An electric fire vehicle carries its traction battery, inverter and charging contactor under the chassis, and they must come down together for service.

Datum: middle of the tray's length and width, at its underside, 250 mm above the road; x rearward, y right.
- Two frame rails, inner faces 780 mm apart, not perfectly parallel after welding. M12 bolts through them at x −420, 20 and 460, 280 mm up.
- Cross members leave 1,180 mm of length.
- Battery, 125 kg: M8 at x −400 and 160, y ±345.
- Inverter, 8 kg: M8 at x 300 and 460, y ±145.
- Contactor, 1 kg: M8 at x 305 and 455, y −280.
- Cables to the isolator and charging socket leave to the left at x 380, 140 mm up, through a grommet for a 110 mm hole. Those to the motor and brakes leave rearward near the middle, 40 to 70 mm up, and one goes up to the body.
- Road spray must run out.
- 12 a year.

A single folded channel does the job: floor and both side walls from one 4 mm S235 sheet, laser-cut, bent twice and painted. There is no weld to pull it crooked, and no tool to pay for at twelve a year.

It is 774 mm wide outside, 3 mm short of each rail, so it rises freely between rails that aren't quite parallel; shims take up the gap. The walls are 305 mm high and carry the M12 threads 25 mm below their edge. Six bolts share 134 kg and the tray's own 43 kg, about 290 N each at rest on average. The battery sits forward, so the front two carry about 370 N each.

The battery's screws lie only 38 mm from the walls, so its weight goes almost straight up them and the floor hardly bends. At 1,000 mm long, the tray passes between the cross members.

All threads are rivet nuts, since 4 mm is too thin to tap for M8 or M12. Water leaves by the open ends and by four 30 mm holes, of which the battery's foot covers two.

CAD program (FreeCAD, mm):

```python
"""Battery tray. It hangs on six bolts, and comes down with pack and inverter."""

import FreeCAD as App
import Part
from FreeCAD import Vector

SIDES = (-1, 1)  # left, right
RAIL = (60, 120, 5)
RAIL_Y = 420
RAIL_TOP = 590
RAIL_Z = RAIL_TOP - RAIL[1] / 2
RAIL_INSIDE = RAIL_Y - RAIL[0] / 2
SHIM = 3  # the tray clears the rails by this much a side; shims fill the gaps that the welded frame leaves
TRAY_X, TRAY_Z, TRAY_BOLTS, TRAY_WAY_Z, TRAY_HALF = (600, 1600), 250, (680, 1120, 1560), 390, RAIL_INSIDE - SHIM
CHARGE_AT = (1480, -280)
PACK_X, PACK_HOLES, INVERTER_X, INVERTER_HOLES = 980, (560, 690), 1480, (160, 290)
MODULE_HOLES = 150
RIVET_NUT = {5: 7, 6: 9, 8: 11, 10: 13, 12: 16}
Y, Z = Vector(0, 1, 0), Vector(0, 0, 1)


def middle(span):
    return (span[0] + span[1]) / 2


def width(span):
    return span[1] - span[0]


def grid(across, along, at=(0, 0)):
    """Four points at these spacings, or two if a spacing is 0."""
    return [(at[0] + u, at[1] + v) for u in sorted({-across / 2, across / 2}) for v in sorted({-along / 2, along / 2})]


def holes(diameter, points, way, depth):
    """Holes that start at these points."""
    return [Part.makeCylinder(diameter / 2, depth, Vector(*p), way) for p in points]


NUTS = {}  # each piece's rivet nuts: (thread, point on its face, way in)


def fixings(d, points, way):
    return [(d, Vector(*p), way) for p in points]


def nut_holes(name, wall):
    return [Part.makeCylinder(RIVET_NUT[d] / 2, wall, point, way) for d, point, way in NUTS[name]]


def rounded_block(half, low, high, radius):
    """A block as long as the tray, with its two long bottom edges rounded."""
    block = Part.makeBox(width(TRAY_X), 2 * half, high - low, Vector(-width(TRAY_X) / 2, -half, low))
    edges = [e for e in block.Edges
             if abs(e.CenterOfMass.z - low) < 0.001 and abs(abs(e.CenterOfMass.y) - half) < 0.001]
    return block.makeFillet(radius, edges)


TRAY_FLOOR = [(x - middle(TRAY_X), y, 4) for x, y in grid(*PACK_HOLES, (PACK_X, 0)) + grid(*INVERTER_HOLES, (INVERTER_X, 0)) + grid(MODULE_HOLES, 0, CHARGE_AT)]
NUTS["Battery tray"] = fixings(8, TRAY_FLOOR, Z * -1) + [nut for side in SIDES for nut in fixings(12, [(x - middle(TRAY_X), side * TRAY_HALF, RAIL_Z - TRAY_Z) for x in TRAY_BOLTS], Y * -side)]

high = RAIL_Z - TRAY_Z + 25
part = rounded_block(TRAY_HALF, 0, high, 5 + 4).cut(rounded_block(TRAY_HALF - 4, 4, high, 5))
part = part.cut(nut_holes("Battery tray", 4))
part = part.cut(holes(30, [(x, y, 0) for x, y in grid(700, 400)], Z, 4))  # drains
part = part.cut(holes(110, [(INVERTER_X - middle(TRAY_X), -TRAY_HALF, TRAY_WAY_Z - TRAY_Z)], Y, 4))  # cable way

result = part
Part.show(result)
```
